Two identical beams cross a battery cabinet above its electrical compartment. The front one carries control wiring; from the rear one hang three copper bars.

Interfaces, with x from the cabinet's middle and z from the floor:
- Ends: the webs of two side braces of a welded frame, whose inner faces are 490 apart. The braces' flanges leave z 357 to 463 free.
- Rear beam: an insulating block 20 wide bolts up against its underside at z 365, with M6 at x −136.5 and −101.5. Block and bars weigh under 4 kg.
- Front beam: wire bundles run lengthwise under it and are tied at x 45, 90 and 180.

Indoor air, sometimes 95% humid. Yearly need: 2,000.

Under 40 N over a span of 490 is a light load, so 2 mm DC01 is ample once it is folded. I make a channel 40 wide and 25 high with its flanges up. The underside is then flat for the block and the wires, and the bolt heads sit inside the channel. Standing on z 365, it ends at 390, well within the free height of the side braces.

Two clearance holes of 6.6 take the block's bolts. At each tie point a pair of slots, 10 × 4 and 12 apart, lets a cable tie pass up through the web and back round the bundle.

Both beams get all the holes, so there is one part to punch, fold and stock. It is coated with the frame after welding.

CAD program (CadQuery, mm):

```python
"""Cable beam. Its underside is on z = 0, which is 365 above the floor; x is from the cabinet's middle."""

import cadquery as cq

FRAME_T = 2
M6 = 6
CLEAR = {M6: 6.6}  # ISO 273 medium
OPENING = 450  # clear width of a 19 in rack, EIA-310
POST_IN = OPENING / 2
BRACE_W, BRACE_H = 40, 25
BRACE_X = POST_IN + 22  # the outer face of the side braces' webs, between which the beam is welded
TIE_SLOT, TIE_SPAN = (10, 4), 12  # pairs of slots for cable ties
BEAM_TIE_X = (45, 90, 180)
BREAKER_X = -119
BAR_PITCH = 35
SIGNS = (-1, 1)


def channel(length, w, h, t):
    """Channel of bent sheet along x, open at the top; the inside radius is t."""
    inside = (
        cq.Workplane("XY", origin=(0, 0, t))
        .box(length, w - 2 * t, h - t, centered=(True, True, False))
        .edges("|X and <Z")
        .fillet(t)
    )
    return (
        cq.Workplane("XY")
        .box(length, w, h, centered=(True, True, False))
        .edges("|X and <Z")
        .fillet(2 * t)
        .cut(inside)
    )


bar_holes = (
    cq.Workplane("XY")
    .pushPoints([(BREAKER_X + s * BAR_PITCH / 2, 0) for s in SIGNS])
    .circle(CLEAR[M6] / 2)
    .extrude(FRAME_T)
)

# A pair of slots at each spot, for a tie round wires that run along the beam
tie_slots = (
    cq.Workplane("XY")
    .pushPoints([(x, s * TIE_SPAN / 2) for x in BEAM_TIE_X for s in SIGNS])
    .rect(*TIE_SLOT)
    .extrude(FRAME_T)
)

result = (
    channel(2 * (BRACE_X - FRAME_T), BRACE_W, BRACE_H, FRAME_T)
    .cut(bar_holes)
    .cut(tie_slots)
)
```
